- U-shaped frame of a hand fret saw. It carries the blade between its ends and is the spring that tensions it.
- Datum: the line through two M5 clamp bolts, 118 mm apart; heights run towards the back of the U. The bolts' knurled necks, 5.6 mm over the ribs, press in from behind under 10 mm heads.
- The blade, 0.3 mm thick, lies 2.5 mm below the line. Clear depth behind it: at least 280 mm.
- A 12 mm wide clamp plate covers each end from −7 to 25 mm. Its heel rests at 25 mm, level with the blade's outer face; its 3 × 2 mm tongue passes through at 25.1 to 27.1 mm.
- At the rear, a 2 mm tang lies under the blade up to 16.8 mm. Two 2.5 mm rivets hold it: 2.25 mm handlewards at height 7, and 2.25 mm the other way at 13.
- A 15 mm squeeze gives at least 30 N; twice that leaves no set.
- Damp hands; 30,000 a year.

Stiffness and yield decide the bar. I take bright C45, 9 mm deep in the plane of the U and 6 mm thick, bent on edge. It gives about 2.5 N/mm, so 15 mm yields 37 N. At 30 mm the back sees 74 × 321/81 = 293 MPa, below the drawn bar's yield of about 450, so it stays unhardened. It is drawn under tension, with parallel arms.

The back stands at 318 mm, leaving 316 mm clear. The corners have a 38 mm centre-line radius, gentle enough for bending on edge.

The ends are annealed and pressed to jaws 4 mm thick and 12 mm wide, the width of the plates. Each has a land for the heel, level with the blade's outer face. The rear jaw is joggled back 2 mm for the tang, so the blade runs straight.

Holes are drilled: 5.3 mm for the necks to bite, 5 mm for the tongues, and 2.7 mm for the rivets, which leaves room for plating. Zinc protects the steel.

The part in FreeCAD (millimetres):

```python
"""Frame."""

import FreeCAD as App
import Part
from FreeCAD import Vector
from math import radians, sin, sqrt, tan

BAR_W, BAR_EDGE_R = 9, 0.6
BAR_T = 6
SPAN = 118  # bolt to bolt
BACK_H = 318
BEND_R = 38
TIP = 7  # jaw's end below the bolt
JAW_W, STEP_W = 12, 10
STEP_FROM, STEP_TO, FLARE_TO = 33.5, 31, 22.5
JAW_FROM, STEP_R, FLARE_R = 36, 2, 10  # where the plain bar ends; blends of the step, and of the spreading sides
JAW_T = 4
ANVIL_H = 18  # below this the face is sunk for the blade and the tang; above it lies the land for the plate's heel
JOGGLE_ANGLE, JOGGLE_R = 25, 7.5  # slope and inside radius of the rear jaw's two bends
SEAT_D, SEAT_H = 5, 25.5  # hole for the plate's tongue
NECK_HOLE, TIP_BREAK = 5.3, 0.3
BLADE_T = 0.3
TANG_T = 2
RIVETS = [(2.25, 7), (-2.25, 13)]  # from the rear bolt; staggered, three diameters apart, on the flat below the joggle
RIVET_D = 2.5  # the shank as it goes in; setting swells it to fill the holes
RIVET_HOLE = RIVET_D + 0.2  # room for the plating, and for the spacing of punched holes against drilled ones
FRONT_FACE = BAR_T / 2 - JAW_T
REAR_FACE = FRONT_FACE + TANG_T  # joggled back by the tang's thickness, so that the blade runs straight
PLATE_Y = FRONT_FACE - BLADE_T
JAWS = [(-SPAN / 2, FRONT_FACE), (SPAN / 2, REAR_FACE)]
SEATS = [(x, SEAT_H, SEAT_D) for x, _ in JAWS]  # holes, as (x, height, diameter)
FIXINGS = [(x, 0, NECK_HOLE) for x, _ in JAWS] + [(SPAN / 2 + x, z, RIVET_HOLE) for x, z in RIVETS]


def rounded(corners):
    """A closed wire through corners (point, radius)."""
    bends = []
    for i, (point, radius) in enumerate(corners):
        back = (corners[i - 1][0] - point).normalize()
        ahead = (corners[(i + 1) % len(corners)][0] - point).normalize()
        half = back.getAngle(ahead) / 2
        reach = radius / tan(half)
        middle = point + (back + ahead).normalize() * (radius / sin(half) - radius)
        bends.append((point + back * reach, middle, point + ahead * reach))
    edges = []
    for i, (start, middle, end) in enumerate(bends):
        edges.append(Part.LineSegment(bends[i - 1][2], start).toShape())
        if corners[i][1]:
            edges.append(Part.Arc(start, middle, end).toShape())
    return Part.Wire(edges)


def jaw_sides(face):
    """A jaw's front and back from the bar down to its tip, as corners (y, height, radius)."""
    half, rear, outer_r = BAR_T / 2, face + JAW_T, JOGGLE_R + JAW_T
    slope = tan(radians(JOGGLE_ANGLE))
    land = ANVIL_H + (REAR_FACE - PLATE_Y) / slope
    knee = ANVIL_H + JAW_T * tan(radians(JOGGLE_ANGLE / 2))  # keeps the full thickness through the joggle
    joggle = [(half, knee + (rear - half) / slope, JOGGLE_R), (rear, knee, outer_r)] if rear > half else []
    front = [(-half, STEP_FROM, STEP_R), (PLATE_Y, STEP_TO, STEP_R), (PLATE_Y, land, outer_r), (face, ANVIL_H, JOGGLE_R)]
    return [(-half, JAW_FROM, 0), *front, (face, -TIP, 0)], [(half, JAW_FROM, 0), *joggle, (rear, -TIP, 0)]


def jaw(face):
    front, back = jaw_sides(face)
    flare = [(BAR_W / 2, JAW_FROM, 0), (BAR_W / 2, STEP_FROM, FLARE_R), (STEP_W / 2, STEP_TO, FLARE_R), (JAW_W / 2, FLARE_TO, FLARE_R), (JAW_W / 2, -TIP, 0)]
    outline = rounded([(Vector(x, -BAR_T, z), r) for x, z, r in flare[::-1] + [(-x, z, r) for x, z, r in flare]])
    profile = rounded([(Vector(-JAW_W, y, z), r) for y, z, r in front + back[::-1]])
    solid = Part.Face(profile).extrude(Vector(2 * JAW_W, 0, 0))
    solid = solid.common(Part.Face(outline).extrude(Vector(0, 2 * BAR_T, 0)))
    lengthwise = [e for e in solid.Edges if e.BoundBox.ZLength > 0.01]
    return solid.makeFillet(BAR_EDGE_R, lengthwise)


inset = BEND_R * (1 - sqrt(0.5))  # from the square corner to the middle of the bend, along each side
left, right = -SPAN / 2, SPAN / 2
path = Part.Wire([
    Part.LineSegment(Vector(left, 0, JAW_FROM), Vector(left, 0, BACK_H - BEND_R)).toShape(),
    Part.Arc(
        Vector(left, 0, BACK_H - BEND_R),
        Vector(left + inset, 0, BACK_H - inset),
        Vector(left + BEND_R, 0, BACK_H),
    ).toShape(),
    Part.LineSegment(Vector(left + BEND_R, 0, BACK_H), Vector(right - BEND_R, 0, BACK_H)).toShape(),
    Part.Arc(
        Vector(right - BEND_R, 0, BACK_H),
        Vector(right - inset, 0, BACK_H - inset),
        Vector(right, 0, BACK_H - BEND_R),
    ).toShape(),
    Part.LineSegment(Vector(right, 0, BACK_H - BEND_R), Vector(right, 0, JAW_FROM)).toShape(),
])
section = rounded([
    (Vector(left + i * BAR_W / 2, j * BAR_T / 2, JAW_FROM), BAR_EDGE_R)
    for i, j in [(-1, -1), (1, -1), (1, 1), (-1, 1)]
])
frame = path.makePipeShell([section], True, False)
frame = frame.multiFuse([jaw(face).translated(Vector(x, 0, 0)) for x, face in JAWS]).removeSplitter()
frame = frame.makeChamfer(TIP_BREAK, [e for e in frame.Edges if e.BoundBox.ZMax < -TIP + 0.01])
for x, z, d in SEATS + FIXINGS:
    frame = frame.cut(Part.makeCylinder(d / 2, 2 * BAR_T, Vector(x, -BAR_T, z), Vector(0, 1, 0)))

result = frame
Part.show(result)
```
